We need the legs that carry a router's machine bed above the floor. Heights are from the floor. The bed's longitudinal beam has its underside at 265.4 mm; it is 200 mm wide with a 12 mm wall, and drawn with 24 mm corner radii. Below the leg comes a steel sole plate, 20 mm thick with its top at 60 mm, threaded M20 in the middle for a levelling foot with a 100 mm base.

On half of the legs, the 10 mm edge of a steel angle meets the front face, 75 mm from the leg's axis, between 55 and 65 mm up, half of it on the sole plate.

On an uneven floor three of six legs may carry everything, about 22 kN. The legs stand in two rows, so one of those three is alone in its row and takes half: count on 11 kN down each. Braking of the moving gantry adds about 800 N lengthwise. Dust, no water. 480 a year.

The leg fills the height between sole plate and beam: 265.4 - 60 = 205.4 mm. Both ends are welded, so a square-cut length of S235 hollow section does the job with one saw cut at each end and no machining.

As drawn, the beam's underside is flat over 200 - 2 x 24 = 152 mm. A 150 mm square tube uses nearly all of that, so the leg stands as broad as it can. The welds along its front and rear faces run onto the beam's rounded corners, though. EN 10219 allows a 12 mm wall corner radii of 29 to 43 mm, which leaves only 142 to 114 mm flat, so expect a gap of up to 4 mm above those two faces, and fill it with weld. Its front face also lies 75 mm from the axis, where the angle needs it.

With an 8 mm wall the section is about 4,400 mm², and 11 kN gives only 2.5 MPa. Strength doesn't decide the size; a broad, short leg that doesn't rock does. It is painted together with the bed after welding.

CAD program (build123d, mm):

```python
"""Bed leg. Its lower end, 60 mm above the floor, is z = 0."""

from build123d import *

GRIND = 0.4  # ground off the 20 mm pads that lie between the bed's beams and the rails above them
BED_BEAM = (200, 250, 12)  # width, height, wall
X_RAIL_Z = 535
X_PAD = 20 - GRIND
BED_TOP = X_RAIL_Z - X_PAD
BED_UNDER = BED_TOP - BED_BEAM[1]
LEG = (150, 150, 8)
SOLE = 20
SOLE_Z = 40


def hollow_section(plane, w, h, wall):
    """Cold-formed tube, EN 10219."""
    with BuildSketch(plane) as sketch:
        RectangleRounded(w, h, 2 * wall)
        RectangleRounded(w - 2 * wall, h - 2 * wall, wall, mode=Mode.SUBTRACT)
    return sketch.sketch


with BuildPart() as leg:
    extrude(hollow_section(Plane.XY, *LEG), amount=BED_UNDER - SOLE_Z - SOLE)

result = leg.part
```
